Wires on a robot joint's axis need a lining that turns with the slow output while a hollow motor shaft spins round it at up to 3,030 rpm. Taking z from the joint's output end, the output flange holds this lining in a 20.08 mm bore from z = -1 to 5 mm. The shaft's bore is 24 mm and ends at z = 84 mm, where a 20 x 27 x 4 bearing, mounted in the shaft, supports the lining's far end; that bearing must take no thrust. A code ring of 20 mm bore is clamped round the lining between z = 94.2 and 101.2 mm and reads the output angle. Nylon bushes, 17 mm outside and 3 mm long with 20 mm collars, go into both mouths and have a 16 mm bore. The bundle of wires is 7 mm thick. Quantity: 9,000 a year.

It carries only wires and a code ring, so stiffness and straightness matter more than strength. It is turned from 6061-T6 tube.

The front end, 20 mm across, is glued into the flange, and a shoulder at z = 5 mm sets its depth. The middle is 21.6 mm outside with a 16 mm bore: a 2.8 mm wall that still runs 1.2 mm clear of the shaft.

If the tube were tight in the rear bearing, any growth in length would load that bearing along the axis. Its rear seat is therefore 0.025 mm under 20 mm, and the shoulder before it ends at 83.5 mm, 0.5 mm short of the bearing. The tube can slide.

The same diameter runs on to z = 101.2 mm and takes the code ring. Both mouths are opened to 17 mm for 3.3 mm, so the bushes lie flush with the bore and the wires meet no edge.

The model, in FreeCAD:

```python
"""Large cable tube."""

import FreeCAD as App
import Part
from FreeCAD import Vector

WEB_T = 5
STAR_T = 2
PLATE_T = 2.5
PAD_T = 3
BOARD_T = 1.6

floor_z = -1
gear_z = 5
race_z, race_w = 15, 21
brim, front_t = 3, 4
stack, winding = 13, 5.5
bearing = (30, 42, 7)
tube_bearing = (20, 27, 4)
tube_bore_r = 8

clutch_washer, clutch_plate, clutch_lining, clutch_spring = 0.5, 0.5, 0.5, 2

# reflecting code rings; the gaps are to the board
motor_gap = 2
output_t, output_gap = 2, 2.6
encoder_hub = 5

# the stack along the axis
brim_z = race_z + race_w
front_z = brim_z + brim
shoulder_z = front_z + front_t
stack_z = shoulder_z + winding + 1.5
web_z = stack_z + stack + winding + 1
spring_z = web_z + bearing[2]
clutch_z = spring_z + clutch_washer + clutch_spring
star_z = clutch_z + clutch_plate + clutch_lining
clip_z = star_z + STAR_T + clutch_lining + clutch_plate
plate_z = clip_z + 1.5
board_z = plate_z + PLATE_T + PAD_T
shaft_top = board_z - motor_gap
output_ring_z = board_z + BOARD_T + output_gap
tube_top = output_ring_z + output_t + encoder_hub

bush_wall, bush_length = 0.5, 3  # at each mouth of a cable tube
float_end, float_play = 0.5, 0.025  # a cable tube slides in its rear bearing, which takes no thrust; the play is on the diameter


def outline(points):
    """A closed face in the XZ plane. A third number chamfers that corner."""
    corners = [Vector(p[0], 0, p[1]) for p in points]
    vertices = []
    for i, p in enumerate(points):
        corner = corners[i]
        if len(p) == 3:
            for neighbour in (corners[i - 1], corners[(i + 1) % len(corners)]):
                vertices.append(corner + (neighbour - corner).normalize() * p[2])
        else:
            vertices.append(corner)
    return Part.Face(Part.makePolygon(vertices + [vertices[0]]))


seat = tube_bearing[0] / 2
rear = (tube_bearing[0] - float_play) / 2
step = shaft_top - tube_bearing[2] - float_end
mouth = tube_bore_r + bush_wall
low, high = floor_z + bush_length + 0.3, tube_top - bush_length - 0.3

points = [(mouth, floor_z, 0.3), (seat, floor_z, 0.3), (seat, gear_z), (seat + 0.8, gear_z),
          (seat + 0.8, step), (rear, step), (rear, tube_top, 0.3), (mouth, tube_top, 0.3),
          (mouth, high), (tube_bore_r, high), (tube_bore_r, low), (mouth, low)]

result = outline(points).revolve(Vector(0, 0, 0), Vector(0, 0, 1), 360)
Part.show(result)
```
